- Seals the power socket of a servo motor to its metal housing, to IP67.
- Socket: a groove in its underside, 1.5 wide and 0.8 deep, round a rectangular centre line of 17.5 x 17 with 2 mm corner radii.
- Housing: a flat face that closes the groove, with a 15.4 x 15 opening in its middle for the leads.
- Four M2 screws on 23.2 x 16, outside the seal, pull the socket down until plastic meets metal.
- Up to about 100 °C, with daily heating and cooling for years.
- It is laid into the groove before the socket is fitted.
- 50,000 a year.

Since the socket seats hard on the housing, the groove's depth alone sets the squeeze. A section 1 mm high in a 0.8 mm groove is compressed by 20%, enough to seal without lifting the socket between its small screws.

- The section is also 1 mm wide. With 0.3 mm rounded edges its area is 0.92 mm², against 1.2 mm² in the groove, so the rubber has room to spread.
- The ring follows the groove's centre line, 17.5 x 17 with 2 mm corners, and lies in it unstretched.
- With 0.25 mm free on either side, a plain ring would not hold itself in the groove: it could drop out, or be pinched, when the socket is turned groove down to be fitted. Eight pairs of nubs, two pairs on each straight side, therefore make the ring 1.7 mm wide in those places. The 1.5 mm groove squeezes them by 0.2 mm, and their grip holds the ring, which weighs only 0.07 g, without grease.
- The nubs are 0.3 mm high and sit at half the ring's height, clear of both sealing faces. They bring the section there to 1.13 mm², still less than the groove's 1.2 mm².
- Silicone keeps its spring through years at 100 °C.
- It is compression-moulded in one piece, so there is no glued joint to leak. The mould parts at half the height, which puts the flash on the ring's sides, away from both sealing faces.

CAD program (FreeCAD, mm):

```python
"""Power gasket."""

import FreeCAD as App
import Part
from FreeCAD import Vector

POWER_GASKET = (17.5, 17)  # centre line
GASKET_CORD, GASKET_R = 1, 2
NUB_D, NUB_H, NUB_PITCH = 1.7, 0.3, 10  # nubs that grip the walls of the 1.5 wide groove


def rounded_block(length, width, radius, height):
    """A block centred on the z axis with round vertical edges."""
    block = Part.makeBox(length, width, height, Vector(-length / 2, -width / 2, 0))
    corners = [e for e in block.Edges if abs(e.CenterOfMass.z - height / 2) < 0.01]
    return block.makeFillet(radius, corners)


def frame_ring(size, radius, width, height):
    """A rectangular ring about a centre line with round corners."""
    outer = rounded_block(size[0] + width, size[1] + width, radius + width / 2, height)
    inner = rounded_block(size[0] - width, size[1] - width, radius - width / 2, height)
    return outer.cut(inner)


size = POWER_GASKET

ring = frame_ring(size, GASKET_R, GASKET_CORD, GASKET_CORD)
rims = [e for e in ring.Edges if abs(e.CenterOfMass.z - GASKET_CORD / 2) > 0.01]
ring = ring.makeFillet(0.3, rims)

nubs = []
# each cylinder stands out as a pair of nubs; the angle keeps its seam inside the cord
for spacing, angle in (((size[0], NUB_PITCH), 90), ((NUB_PITCH, size[1]), 0)):
    for x in (-spacing[0] / 2, spacing[0] / 2):
        for y in (-spacing[1] / 2, spacing[1] / 2):
            base = Vector(x, y, (GASKET_CORD - NUB_H) / 2)
            nub = Part.makeCylinder(NUB_D / 2, NUB_H, base)
            nubs.append(nub.rotated(base, Vector(0, 0, 1), angle))

result = ring.multiFuse(nubs).removeSplitter()
Part.show(result)
```
